Design the hub that joins a foam tyre to a gearmotor shaft on a small combat robot; a worn tyre must change by hand. With the gearbox's face as datum, the 3 mm shaft, 2.5 mm over its flat, reaches 19 mm out, a body wall ends at 2 mm, the motor's 6 mm bush at 2.5 mm and a guard begins at 28.5 mm. The firm foam tyre, 63.5 mm in diameter, 19.05 wide and with a 12.7 mm bore, has its inner face at 4.75 mm, and is kept on by a 1.5 mm locking plate, 22 mm across, whose slot is 11.3 mm wide with round ends on a 15.3 mm circle. The motor stalls at 0.11 N m, and 300 hubs are needed a year.

Shaft, tyre and locking plate all have to run true on one axis, so the hub is turned from 6061-T6, with the lock's flats milled afterwards.

A 15 mm barrel stretches the foam's bore by 18 %, which gives the grip for the motor's torque. A 22 mm flange backs the tyre. A 4-40 set screw bears on the shaft's flat and sits below the barrel's surface, under the foam.

At the outer end two flats, 11 mm apart, leave lugs that the plate's slot passes. Below them is an 11 mm square, 1.2 mm high, and then a groove 10.5 mm in diameter and 1.85 mm wide. The plate turns only while pressed into the groove. The foam then lifts it onto the square, which stops it from turning back.

An 8 mm bore, 12 mm deep, lightens the outer end and leaves 1.25 mm of wall at the groove. The hub is 22 mm long and ends 3.25 mm inside the guard. The tyre can't be drawn off in that gap: the robot's lid comes off, and the motor is unclamped and lifted out with its wheel, before plate and tyre are changed by hand.

The part in CadQuery (millimetres):

```python
"""Wheel hub: z = 0 at its inner face, 3.25 mm out from the gearbox's face; +z points outward."""

from math import radians, tan
import cadquery as cq

UP = (True, True, False)
LEAD_IN = 0.5
ROOT_R = 0.4  # in turned shoulders
UNC4_D = 2.845
TYRE_W = 19.05
SHAFT_D = 3
HUB_FLANGE_D, HUB_FLANGE_T = 22, 1.5
BARREL_D, TYRE_SQUEEZE = 15, 1.55  # the barrel, whose knurl is not drawn, stretches the foam by 18 %, and the retainer squeezes it
LOCK_D, LOCK_W, LUG_FLATS, LUG_T = 10.5, 1.85, 11, 1.5
SQUARE_L = 1.2  # the foam pushes the turned retainer onto a square under the lugs
HUB_RELIEF_D, HUB_RELIEF_L, SET_SCREW_Z = 8, 12, 5.5
RETAINER_T = 1.5
RETAINER_Z = HUB_FLANGE_T + TYRE_W - TYRE_SQUEEZE
LUG_Z = RETAINER_Z + RETAINER_T
HUB_L = LUG_Z + LUG_T

square_z, relief_z = LUG_Z - SQUARE_L, HUB_L - HUB_RELIEF_L
groove_z = square_z - LOCK_W
point = (HUB_RELIEF_D - SHAFT_D) / 2 / tan(radians(59))
hub = (
    cq.Workplane("XZ")
    .polyline([
        (SHAFT_D / 2, 0), (HUB_FLANGE_D / 2, 0), (HUB_FLANGE_D / 2, HUB_FLANGE_T), (BARREL_D / 2, HUB_FLANGE_T), (BARREL_D / 2, groove_z),
        (LOCK_D / 2, groove_z), (LOCK_D / 2, square_z), (BARREL_D / 2, square_z), (BARREL_D / 2, HUB_L),
        (HUB_RELIEF_D / 2, HUB_L), (HUB_RELIEF_D / 2, relief_z), (SHAFT_D / 2, relief_z - point),
    ])
    .close()
    .revolve(360, (0, 0), (0, 1))
)
hub = hub.faces("<Z").edges(cq.selectors.RadiusNthSelector(0)).chamfer(LEAD_IN)
hub = hub.faces(">Z").edges(cq.selectors.RadiusNthSelector(-1)).chamfer(LEAD_IN)
hub = hub.edges(
    cq.selectors.BoxSelector(
        (-BARREL_D / 2 - 0.5, -BARREL_D / 2 - 0.5, HUB_FLANGE_T - 0.1),
        (BARREL_D / 2 + 0.5, BARREL_D / 2 + 0.5, HUB_FLANGE_T + 0.1),
        boundingbox=True,
    )
).fillet(ROOT_R)

# two flats leave the lugs, and two more under these make the square; the retainer turns only while it is pressed down into the groove
flat_x = (LUG_FLATS + BARREL_D) / 2
lug_flats = (
    cq.Workplane("XY", origin=(0, 0, square_z))
    .pushPoints([(-flat_x, 0), (flat_x, 0)])
    .box(BARREL_D, BARREL_D, SQUARE_L + LUG_T, centered=UP)
)
square_flats = (
    cq.Workplane("XY", origin=(0, 0, square_z))
    .pushPoints([(0, -flat_x), (0, flat_x)])
    .box(BARREL_D, BARREL_D, SQUARE_L, centered=UP)
)
set_screw = (
    cq.Workplane("XZ", origin=(0, 0, SET_SCREW_Z))
    .circle(UNC4_D / 2)
    .extrude(HUB_FLANGE_D / 2, both=True)
)

result = hub.cut(lug_flats).cut(square_flats).cut(set_screw)
```
